The breaker's tank is closed by a flat 3 mm lid on a rubber gasket. Strips under the nuts press the lid down between its studs; this one covers a rear corner of the right side and, turned round, the front corner of the left.
- Two M8 studs, 139 mm apart, stand on the gasket's centre line. The gasket is 8 mm wide, and widens to an eye of 28 mm round each stud.
- Measured from the first stud, the lid's edge lies 14 mm outboard, and its corner 15 mm past the second stud. The corner has an 8 mm radius.
- The next strip on this side ends 21 mm before the first stud. The strip along the lid's end stops 23 mm inboard of the stud line.
- The studs stand 22.2 mm above the lid. Washers and nut take 10.4 mm, and the foot of a small hook on the first stud 2.5 mm.
- At 0.6 bar, when the bursting disc opens, the gas lifts the lid with about 1 kN per stud.
- Outdoors, in rain and polluted air.
- 2,000 a year.

A 3 mm lid would bow up between studs 139 mm apart and ease the gasket's squeeze. The strip stiffens it there. At 5 mm thick it is (5/3)³ = 4.6 times as stiff as the same width of lid. With 1 kN spread between two studs it sees about 1,000 x 139 / 8 / 150 = 116 MPa, even without the lid's help.

It is a flat blank of 36 x 173 mm, cut by laser from stainless 304, tumbled and powder coated. At 2,000 a year that needs no tool.

The outer edges lie flush with the lid. Inboard it reaches 22 mm from the studs, so it covers the whole gasket and stops 1 mm short of the end strip. It starts 19 mm before the first stud, 2 mm from its neighbour. The two holes are 9 mm, and the corners have a 4 mm radius. The one over the lid's corner therefore stands 1.7 mm out past it; with 8 mm, like the lid's, it would lie flush too.

The model, in OpenSCAD:

```openscad
// Side strip. The studs stand on x = 0, and +x points outboard; y = 0 is the middle of the lid's side,
// 78 before the first stud. The underside lies on z = 0.

$fn = 96;

CLEAR_8 = 9;
STRIP_T = 5;
STRIP_W = 36;
LID_X = 252;
LID_Y = 232;
STRIP_JOINT = 58;
LID_STUD_X = 238;
LID_STUD_Y = 217;
SIDE_STUD_Y = 78;

eps = 0.01;

module panel(w, h, r, at = [0, 0]) {
    translate(at)
        offset(r = r)
            square([w - 2 * r, h - 2 * r], center = true);
}

// Holes square to the plane, through the strip.
module drill(d, points = [[0, 0]]) {
    for (p = points)
        translate([p[0], p[1], -eps])
            cylinder(d = d, h = STRIP_T + 2 * eps);
}

start = STRIP_JOINT + 1;

difference() {
    linear_extrude(STRIP_T)
        panel(STRIP_W, LID_Y - start, 4, [LID_X - STRIP_W / 2 - LID_STUD_X, (LID_Y + start) / 2]);
    drill(CLEAR_8, [[0, SIDE_STUD_Y], [0, LID_STUD_Y]]);
}
```
